Along each long side of a transformer tank, a rim must carry the bolted cover. Measure outward from the tank's inside face and along from the left end. The 8 mm wall stands under the first 8 mm, and stiffeners below reach out to 53 mm. The cover's gasket lies from 28 to 58 mm and a steel stop from 63 to 93 mm.

M16 cover bolts run 78 mm out; the first is at 48.6 mm, and 23 more follow at 113.3 mm pitch. The end rims butt against it 2,685 mm apart. Pressure under the cover lifts each bolt with up to 2.9 kN. The rim is outdoors and joined to wall, stiffeners, stop and, at its inner edge, two 100 mm wide plates that back lifting hooks, centred at 75 and 2,690 mm; 200 are needed a year.

A 100 × 20 mm flat bar in S235 does this with a saw and a drill. Its width covers the stop and leaves 7 mm outside it for a weld. The 24 holes are 18 mm, which lets M16 bolts find a long welded frame.

The bolt pulls 74 mm out from the middle of the wall. Over one pitch the bending stress is 2,900 × 74/(113 × 20²/6) = 28 MPa, and the edge lifts about 0.04 mm. Strength is therefore ample; the thickness serves to keep the gasket's seat stiff.

The bolt line clears the stiffeners by 25 mm, enough for an M16 nut, whose corners reach 14 mm. Turned over, the same bar fits the opposite side.

CAD program (OpenSCAD, mm):

```openscad
// Rim bar. Its left end is at x = -1295, its inner edge at y = 0 and its underside at z = 0.

$fn = 96;

CLEAR_16 = 18;  // clearance hole
TANK_X0 = -1395;
TANK_X1 = 1735;
TANK_Y = 435;
END_CHAMFER = 100;
NOSE_CHAMFER = 275;
RIM_W = 100;
RIM_T = 20;
RIM_EDGE = 22;
RIM_PITCHES_X = 29;
RIM_LEG = 70;
SIDE_X0 = TANK_X0 + END_CHAMFER;
SIDE_X1 = TANK_X1 - NOSE_CHAMFER;
COVER_X0 = TANK_X0 - RIM_W;
COVER_X1 = TANK_X1 + RIM_W;
COVER_Y = TANK_Y + RIM_W;

// Hole centres along the +y side of the rim, between x_from and x_to.
function rim_holes(x_from, x_to) =
    let (x0 = COVER_X0 + RIM_EDGE, x1 = COVER_X1 - RIM_EDGE, y1 = COVER_Y - RIM_EDGE)
    [for (k = [0 : RIM_PITCHES_X])
        let (x = x0 + k * (x1 - x0) / RIM_PITCHES_X)
        if (x_from < x && x < x_to) [x, y1]];

module rim_bar() {
    linear_extrude(height = RIM_T)
        difference() {
            translate([SIDE_X0, 0])
                square([SIDE_X1 - RIM_LEG - SIDE_X0, RIM_W]);
            for (p = rim_holes(SIDE_X0, SIDE_X1 - RIM_LEG))
                translate([p[0], p[1] - TANK_Y])
                    circle(d = CLEAR_16);
        }
}

rim_bar();
```
